This pinion takes power off the water rotor of a pool cleaner. Each end of the rotor's shaft is 5.9 mm in diameter with a flat 0.5 mm deep, and runs 31 mm from a shoulder to its tip. Two pinions go on each end, 60,000 a year in all, and I want a single part number.

Measured from the shoulder, one drives a wheel lying from 0.6 to 3.4 mm, and the other a wheel from 24.5 to 30.5 mm. Both wheels have 38 teeth, module 1, 20°, shift −0.3, at 26 mm centres. Level with the second wheel, a 14-tooth gear with shift +0.3 is driven too, at 14.55 mm centres. More wheels of the same size, also 26 mm off, start at 7.8 and 15 mm and must not be touched. Speed is 300 rpm; a jam puts 0.32 N m on one pinion. The gearbox is flooded with pool water. Its wall stands 0.5 mm beyond the shaft's tip and keeps the pinions on.

With 38 teeth at 26 mm centres and module 1, the pinion has 14 teeth. A shift of +0.3 matches the wheel and avoids undercut. Acetal runs wet without grease, and injection moulding gives teeth, hub and keyed bore in one shot.

One part serves both places because it can be turned round. It is 15.5 mm long, so two of them, hub to hub, fill the 31 mm of shaft and locate each other. The teeth are 5.5 mm wide. At the shoulder they cover the first wheel and stop 2.3 mm short of the next. At the tip they overlap 5 mm of the outer wheel.

The passing wheels come within 6.3 mm of the shaft's axis, so the hub is 10 mm across and clears them by 1 mm.

In a jam a tooth carries 0.32 / 0.007 = 46 N. The first wheel is only 2.8 mm wide, so at the shoulder that makes 46 / (2.8 × 1 × 0.28) = 59 MPa at the tooth's root, about nine tenths of what acetal bears: it holds, but with little to spare. At the tip it is 46 / (5 × 1 × 0.28) = 33 MPa, about half. The bore is cored from both ends and fits closest in the middle.

CAD program (CadQuery, mm):

```python
"""Turbine pinion. Two stand hub to hub on each end of the rotor shaft.

Z = 0 is the toothed end. DRIVE_LEVEL and PINION_IN are measured from the rotor's middle; the shaft's shoulder is at 25.
"""

import math
import cadquery as cq

DRAFT = 0.6
SHAFT_END_D = 5.9
FLAT = 0.5
MODULE = 1
PINION_Z = 14
SHIFT = 0.3
BACKLASH = 0.16
DRIVE_LEVEL = 49.5
DRIVE_FACE = 6
PINION_IN, PINION_FACE = 25, 5.5  # the teeth stop 2.3 short of the next wheel


def slope(run, degrees=DRAFT):
    return abs(run) * math.tan(math.radians(degrees))


def polar(radius, degrees):
    return (radius * math.cos(math.radians(degrees)), radius * math.sin(math.radians(degrees)))


PINION_L = (DRIVE_LEVEL + DRIVE_FACE + 0.5 - PINION_IN) / 2


def teeth(count, module, shift, z=0.0, inset=0.0, tip=1.0, root=1.25, backlash=BACKLASH):
    """The outline of a 20 degree involute gear with a tooth on +X."""
    angle = math.radians(20)
    pitch = module * count / 2
    base, outer, inner = pitch * math.cos(angle), pitch + module * (tip + shift) - inset, pitch - module * (root - shift) - inset
    thick = module * (math.pi / 2 + 2 * shift * math.tan(angle)) - backlash / 2 - 2 * inset / math.cos(angle)
    middle = base + 0.4 * (outer - base)

    def involute(a):
        return math.tan(a) - a

    def half(r):
        return math.degrees(thick / (2 * pitch) + involute(angle) - involute(math.acos(min(base / r, 1))))

    def at(r, way, k):
        return polar(r, 360 * k / count + way * half(r))

    outline = cq.Workplane("XY", origin=(0, 0, z)).moveTo(*at(inner, -1, 0))
    for k in range(count):
        if k > 0:
            outline = outline.lineTo(*at(inner, -1, k))
        outline = (
            outline.lineTo(*at(base, -1, k))
            .threePointArc(at(middle, -1, k), at(outer, -1, k))
            .lineTo(*at(outer, 1, k))
            .threePointArc(at(middle, 1, k), at(base, 1, k))
            .lineTo(*at(inner, 1, k))
        )
    return outline.close().val()


def keyed_bore(z0, z1):
    """The bore for the rotor shaft and its flat, cored from both ends."""
    def section(z, play):
        r, flat = (SHAFT_END_D + play) / 2, (SHAFT_END_D + play) / 2 - FLAT
        corner = math.sqrt(r**2 - flat**2)
        return (
            cq.Workplane("XY", origin=(0, 0, z))
            .moveTo(flat, corner)
            .threePointArc((-r, 0), (flat, -corner))
            .close()
            .val()
        )

    wide = 0.04 + slope(z1 - z0)
    return cq.Solid.makeLoft([section(z0, wide), section((z0 + z1) / 2, 0.04), section(z1, wide)], True)


taper = slope(PINION_FACE)
gear = cq.Solid.makeLoft(
    [
        teeth(PINION_Z, MODULE, SHIFT, 0, -taper / 3),
        teeth(PINION_Z, MODULE, SHIFT, PINION_FACE, 2 * taper / 3),
    ],
    True,
)
hub_l = PINION_L - PINION_FACE
hub = cq.Solid.makeCone(10 / 2 + slope(hub_l, 1), 10 / 2, hub_l, pnt=cq.Vector(0, 0, PINION_FACE))

result = cq.Workplane(obj=gear).union(cq.Workplane(obj=hub)).cut(cq.Workplane(obj=keyed_bore(0, PINION_L)))
```
